Scrap that falls or swings against a grab may dent the guard over a hydraulic cylinder, but must not reach the cylinder, and this part is the guard's rail on one side. With radii from the grab's upright axis and heights from the tine's hinge, it joins a drum of 480 mm radius, between 1,050 and 1,200 mm up, to the front edge of a bracket at radius 550 mm, 370 to 475 mm up and 102 to 132 mm beside the cylinder's plane. The cylinder hangs from a pin at radius 545 mm and height 1,160 mm, leans outward by 19 to 28 degrees, ends 790 mm from that pin and reaches 71 mm to each side with its pins; flat cover plates, 65 mm wide, are fixed across by M8 screws 118 mm from the plane, and the yearly need is 280.

The rail must go out, down past the cylinder and back in, with welds at both ends. One flat strip of S235, 65 × 10 mm, does this with three bends of 12 mm inner radius. It is laser cut, then bent by 16, 76 and 104 degrees.

The long leg measures 730 mm between its corners. It leans 30 degrees, so it does not close in on the cylinder at 28. The inner edge is 80 mm from the plane, 9 mm clear of the pin. The outer edge is at 145 mm, so the bracket's edge lies within the strip's width with room for welds.

The upper end runs level and is cut to the drum's curve, so it meets the wall square. Two M8 threads for the cover plates go right through the 10 mm, which needs no nuts behind.

As drawn, the guard does not yet keep all scrap off the cylinder. The rails stand 160 mm apart and the two cover plates leave 485 mm open between them, so a bar or a beam's end can strike the cylinder there. The cover plates' designer is asked to replace the two, before the guard is made, by one plate 290 mm wide and 730 mm long, which covers the long leg from corner to corner. Its holes, 115 mm from the upper edge and 65 mm from the lower, fit the same threads, so this rail suits it as it is. A plate of 615 mm, which just spans the two, would leave 82 mm open below the upper corner and stop up to 25 mm short of the cylinder's end. The long plate closes only the front. Neighbouring guards stand 300 mm apart at the top and 615 mm at the bottom, so a beam's end can still come in between them and strike the cylinder's side, and scrap can fall on its upper end, which stands above the rails. Side plates and a roof, borne by the cover plate and the drum, must close these ways too. They are still to be drawn, clear of the hoses, which bow out past the rails. Thin scrap that gets in past their edges remains a risk, and so does scrap from below, where the cylinder's rod needs its way out.

CAD program (OpenSCAD, mm):

```openscad
// Guard strip left.
//
// The origin is the long leg's upper corner, on its outer face and at the strip's inner edge: radius 645, 1,140 above the hinge
// and 80 from the cylinder's plane. x points outward, y up and z away from that plane.
// The height in GUARD_CORNER counts from a level 1,410 below the hinge.

$fn = 96;
eps = 0.1;

HINGE_R = 565;
UPPER_D = 960;
UPPER_H = 650;
BRACKET_FRONT = -15;
STRIP_W = 65;
STRIP_T = 10;
STRIP_Y = 80;
STRIP_BEND = 12;
GUARD_CORNER = [645, 2550];
GUARD_L = 730;
GUARD_LEAN = 30;
GUARD_LEGS = 16;
GUARD_ARM = 120;                            // beyond it the upper leg runs level, to meet the drum square
CROSS_AT = [115, 665];
GUARD_SCREW_Y = 118;

function polar(length, degrees) = length * [cos(degrees), sin(degrees)];

GUARD_TURNS = [90 + GUARD_LEGS - GUARD_LEAN, 90 - GUARD_LEGS + GUARD_LEAN];
GUARD_SETBACK = [for (turn = GUARD_TURNS) (STRIP_BEND + STRIP_T) * tan(turn / 2)];
GUARD_ELBOW = GUARD_CORNER + polar(GUARD_L, GUARD_LEAN - 90);
GUARD_KNEE = polar(-GUARD_ARM, GUARD_LEGS);
KNEE_SETBACK = STRIP_BEND * tan(GUARD_LEGS / 2);
GUARD_REACH = GUARD_CORNER[0] + GUARD_KNEE[0] - sqrt(pow(UPPER_D / 2, 2) - pow(STRIP_Y + STRIP_W, 2));
GUARD_FOOT = (GUARD_ELBOW[0] - STRIP_T * sin(GUARD_LEGS) - HINGE_R - BRACKET_FRONT) / cos(GUARD_LEGS);

// Straight lengths and [radius, turn] bends, starting just inside the drum
GUARD_START = GUARD_KNEE - [GUARD_REACH + eps, 0];
GUARD_STEPS = [
    GUARD_REACH + eps - KNEE_SETBACK,
    [STRIP_BEND, GUARD_LEGS],
    GUARD_ARM - KNEE_SETBACK - GUARD_SETBACK[0],
    [STRIP_BEND, -GUARD_TURNS[0]],
    GUARD_L - GUARD_SETBACK[0] - GUARD_SETBACK[1],
    [STRIP_BEND, -GUARD_TURNS[1]],
    GUARD_FOOT - GUARD_SETBACK[1]
];

// Points after p on an arc that leaves p in direction way; a positive turn is to the left
function arc(p, way, radius, turn) =
    let (
        to_centre = way + (turn > 0 ? 90 : -90),
        centre = p + polar(radius, to_centre),
        n = ceil(abs(turn) * $fn / 360)
    )
    [for (k = [1 : n]) centre + polar(radius, to_centre + 180 + turn * k / n)];

// One face of the strip, side = 1 for the left and -1 for the right
function face_line(p, way, steps, thickness, side, i = 0) =
    i == len(steps) ? [p] :
    let (
        step = steps[i],
        bend = is_list(step),
        turn = bend ? step[1] : 0,
        next = bend
            ? arc(p, way, step[0] + (turn * side < 0 ? thickness : 0), turn)
            : [p + polar(step, way)],
        last = len(next) - 1
    )
    concat(
        [p],
        [for (k = [0 : 1 : last - 1]) next[k]],
        face_line(next[last], way + turn, steps, thickness, side, i + 1)
    );

// The side view of a bent or rolled strip.
module strip(start, way, steps, thickness) {
    left = face_line(start, way, steps, thickness, 1);
    right = face_line(start + polar(thickness, way - 90), way, steps, thickness, -1);
    polygon(concat(left, [for (i = [len(right) - 1 : -1 : 0]) right[i]]));
}

difference() {
    linear_extrude(height = STRIP_W)
        strip(GUARD_START, 0, GUARD_STEPS, STRIP_T);

    // the end is cut to the drum
    translate([-GUARD_CORNER[0], 0, -STRIP_Y])
        rotate([90, 0, 0])
            cylinder(h = UPPER_H, d = UPPER_D, center = true, $fn = 720);

    // screw holes through the long leg
    rotate(GUARD_LEAN - 90)
        for (at = CROSS_AT)
            translate([at, -2 * STRIP_T, GUARD_SCREW_Y - STRIP_Y])
                rotate([-90, 0, 0])
                    cylinder(h = 2 * STRIP_T + eps, d = 8);
}
```
